- Sets the boring depth of a pneumatic head. It rides on the feed cylinder's upper rod and carries a stop disc that lands on the cylinder.
- Datum: the landing face, with the piston raised; heights in mm.
- Rod: 20 diameter up to height 83, then M16 x 1.5 up to its end at 153, where a chamfer takes the last 1.5 of the thread.
- Stop disc: 6 thick, with a 28 bore chamfered to 29 at the top. Its underside must be adjustable from height 30.5 to 80.5.
- A lock nut, 8 high and 24 across flats, sits on top and needs its full thread at every setting.
- Load: the disc pushes up with 1,320 N when the feed lands at 8 bar.
- Reset by spanner when the depth changes; oil mist and wood dust.
- Two for each machine, 600 a year.

Depth is set on the rod itself, so the nut must reach past the rod's plain part to its thread. I turn it from free-cutting steel bar, mill the hexagon and blacken it.

At the highest setting the lock nut must end where the rod's chamfer begins: 151.5 - 80.5 - 8 gives a length of 63 mm. A nut that lets the two end with the rod, 153 - 80.5 - 8 = 64.5 mm, is 1.5 mm too long, for the top of the lock nut then stands on the chamfer and lacks its full thread. At the lowest, 83 - 30.5 = 52.5 mm of plain rod stands inside, so the lower 53 mm is bored to 20.5 mm. The other 10 mm is thread, nearly seven turns, and one turn changes the depth by 1.5 mm.

The disc sits on a 27.92 mm spigot, held by retaining compound. Its push goes into the 31.5 mm shoulder: 1,320 N / 119 mm² = 11 MPa.

The hexagon is 24 mm across flats, the lock nut's size. Where the wide bore runs into it the wall is 1.75 mm, and the stress there is 1,320 / 169 = 8 MPa.

The part in build123d (millimetres):

```python
"""Depth nut. z = 0 is its lower end, flush with the stop disc's underside, and so 30.5 to 80.5 above the landing face."""

from build123d import *

ROD_D = 20
ROD_THREAD = 16
DISC_T = 6
DEPTH_NUT_D, DEPTH_NUT_H = 31.5, 63  # keeps the lock nut off the rod's chamfer at the highest setting
DEPTH_SPIGOT, DEPTH_PLAY = 28, 0.08  # bonded into the disc, which bears on its shoulder
DEPTH_BORE = 53  # takes the rod's shoulder at the shortest stroke
DEPTH_BORE_D = ROD_D + 0.5
DEPTH_FLATS, DEPTH_HEAD_H = 24, 13.5
UP = (0, 0, 1)
FRONT = (1, 0, 0)
FAR = (0, 1, 0)
STANDING = (Align.CENTER, Align.CENTER, Align.MIN)


def toward(point, way, across=None):
    """The place at a point whose z axis is way and whose x axis is across."""
    return Plane(origin=point, z_dir=way, x_dir=across or (FAR if way[0] else FRONT)).location


def boss(d, length, way, *points, mode=Mode.ADD):
    with Locations(*[toward(p, way) for p in points]):
        Cylinder(d / 2, length, align=STANDING, mode=mode)


def drill(d, depth, way, *points):
    boss(d, depth, way, *points, mode=Mode.SUBTRACT)


def turn(*profile, mode=Mode.ADD):
    """Revolves a closed profile of (diameter, height) about z."""
    with BuildSketch(Plane.XZ, mode=Mode.PRIVATE) as half:
        Polygon(*[(d / 2, z) for d, z in profile], align=None)
    revolve(half.sketch.faces(), Axis.Z, mode=mode)


def hexagon(flats, z0, z1, mode=Mode.ADD):
    with BuildSketch(Plane.XY.offset(z0), mode=Mode.PRIVATE) as outline:
        RegularPolygon(flats / 2, 6, major_radius=False)
    extrude(outline.sketch, amount=z1 - z0, mode=mode)


neck, spigot = DEPTH_NUT_H - DEPTH_HEAD_H, DEPTH_SPIGOT - DEPTH_PLAY
with BuildPart() as nut:
    turn((0, 0), (DEPTH_SPIGOT - 1, 0), (spigot, 1), (spigot, DISC_T), (DEPTH_NUT_D, DISC_T), (DEPTH_NUT_D, neck - 1), (DEPTH_NUT_D - 2, neck), (0, neck))
    hexagon(DEPTH_FLATS, neck, DEPTH_NUT_H)
    drill(DEPTH_BORE_D, DEPTH_BORE, UP, (0, 0, 0))
    drill(ROD_THREAD, DEPTH_NUT_H, UP, (0, 0, 0))

result = nut.part
```
